A fender for each lower stern corner of a tank robot. It takes side knocks before the brush or the probes do.

- It stands on the aft face of a 6 mm stern plate, centred 238 mm from the robot's centreline. Behind that plate is a post 12 mm thick, with M5 threads at 87 and 125 mm above the floor.
- Inboard, the probes reach out to 229 mm from the centreline, and their carrier plate, 134 to 140 mm above the floor, to 231 mm. The last probe ends 50 mm aft of the stern plate, and its foot is 50 mm above the floor. The brush, of 42 mm radius, has its axis at 190 mm, 40 mm above the floor. The hull's side is at 250 mm.
- Rollers touch the tank wall 59 mm aft of the stern plate; the guard must not touch first. Their brackets begin 225 mm above the floor.
- Steady side load: 140 N, the full thrust of both sideways thrusters.
- Fuel, water and sediment.
- 24 a year, the same piece for port and starboard.

The guard is a flat frame standing fore and aft, as thick as the post behind it: 12 mm. That keeps it 3 mm outside the probes and 1 mm outside their carrier plate. Its foot is 55 mm above the floor, which clears the brush by 2.6 mm. It is laser-cut from 6061-T6 plate and symmetrical, so one piece fits both sides.

It reaches 47 mm aft, 12 mm less than the rollers. The last probe ends 3 mm further aft and 5 mm lower, and the guard doesn't shield that edge, so on deck the robot must be set down and picked up level. The upper corner has a 42 mm radius, so that it slides off an edge instead of hooking.

Two windows lighten it, and the lower one also makes room for the screws. Each M5 screw goes in through a 9 mm hole in the outer bar, and its head bears on the 13 mm inner bar. A 30 mm screw then passes the stern plate and still has 11 mm in the post.

Beside the inner bar the windows leave about 38 mm of metal: 140 N × 34 mm / 912 mm³ = 5.2 MPa. The thickness follows the post, not the load.

CAD program (CadQuery, mm):

```python
"""Guard, drawn lying flat: x runs aft from the stern plate's aft face, y is the height above the floor, and z = 0 is the middle of its thickness."""

import cadquery as cq

KEEL_Z = 55
CLEAR = {3: 3.4, 4: 4.5, 5: 5.5, 6: 6.6, 8: 9, 10: 11, 12: 13}
STERN_POST_T = 12
STERN_POST_BOLT_Z = (87, 125)
GUARD_L, GUARD_TOP, GUARD_BAR = 47, 190, 13


def window(corners, r):
    """A through-cutter on a closed polygon whose corners are rounded by r."""
    return cq.Workplane("XY").polyline(corners).close().extrude(STERN_POST_T / 2, both=True).edges("|Z").fillet(r)


part = (
    cq.Workplane("XY")
    .polyline([(0, KEEL_Z), (GUARD_L, KEEL_Z), (GUARD_L, GUARD_TOP), (0, GUARD_TOP)])
    .close()
    .extrude(STERN_POST_T / 2, both=True)
    .edges("|Z and >X and <Y")
    .fillet(4)
    .edges("|Z and >X and >Y")
    .fillet(42)
    .cut(window([(GUARD_BAR, KEEL_Z + 15), (GUARD_L - 12, KEEL_Z + 15), (GUARD_L - 12, 136), (GUARD_BAR, 136)], 3))
    .cut(window([(GUARD_BAR, 146), (GUARD_L - 12, 146), (GUARD_BAR + 12, GUARD_TOP - 20), (GUARD_BAR, GUARD_TOP - 14)], 3))
    .copyWorkplane(cq.Workplane("YZ", origin=(GUARD_L, 0, 0)))
    .pushPoints([(z, 0) for z in STERN_POST_BOLT_Z])
    .cboreHole(CLEAR[5], 9, 13)
)

result = part
```
